- Keeps a ratchet buckle's spool together endwise. The spool is two D-shaped bars, and arms and wheels are threaded on it; one retainer goes at each end.
- Both bars have a 4.5 mm cross hole, 39 mm from the spool's middle. The bars' backs lie on a 26 mm circle.
- The nearest arm's outer face is 36.5 mm from the middle; the bars end at 45 mm.
- Pawl ears pass the spool at a radius of 22 mm, so the retainer must stay inside that as it turns.
- It carries no strap load, only side knocks from the arms.
- It must not work loose on the road and never needs to come out.
- Fitted after the bars, from outside. 200,000 a year, for a cheap product used in rain and salt.

A split pin or a screw could shake out or stand too proud. A plain 4 mm wire, bent over at both ends, can't fall out and costs very little.

It runs straight for 24 mm through the two bars. Each end then turns through 138° and lies down on the round back of its bar. The ends fold round the spool and not along it, so the wire takes up only its own 4 mm, from 37 to 41 mm, and clears the arm by 0.5 mm. Its farthest point is under 19 mm from the axis, inside the pawls' 22 mm.

The first end is bent on a wire bender and the second after the wire is through. That calls for soft steel, C10C, which takes an inside radius of 2 mm, half the wire's diameter. The wire is zinc plated before fitting.

The part in CadQuery (millimetres):

```python
"""Retainer. The origin is on the spool's axis, 39 mm from its middle; x runs along the spool, z through the cross holes."""

import math

import cadquery as cq

PIN_D = 4
PIN_L = 24
PIN_END = 5
PIN_BEND = 138

# one end of the pin, as (z, y); the other end is the same turned half round
a = math.radians(PIN_BEND - 90)
m = math.radians(PIN_BEND / 2 - 90)
mid = (PIN_L / 2 + PIN_D * math.cos(m), PIN_D + PIN_D * math.sin(m))
bend = (PIN_L / 2 + PIN_D * math.cos(a), PIN_D + PIN_D * math.sin(a))
tip = (bend[0] - PIN_END * math.sin(a), bend[1] + PIN_END * math.cos(a))

path = (
    cq.Workplane("ZY")
    .moveTo(-tip[0], -tip[1])
    .lineTo(-bend[0], -bend[1])
    .threePointArc((-mid[0], -mid[1]), (-PIN_L / 2, 0))
    .lineTo(PIN_L / 2, 0)
    .threePointArc(mid, bend)
    .lineTo(*tip)
    .wire()
)

start = cq.Plane(
    origin=(0, -tip[1], -tip[0]),
    xDir=(1, 0, 0),
    normal=(0, math.cos(a), -math.sin(a)),
)
result = cq.Workplane(start).circle(PIN_D / 2).sweep(path)
```
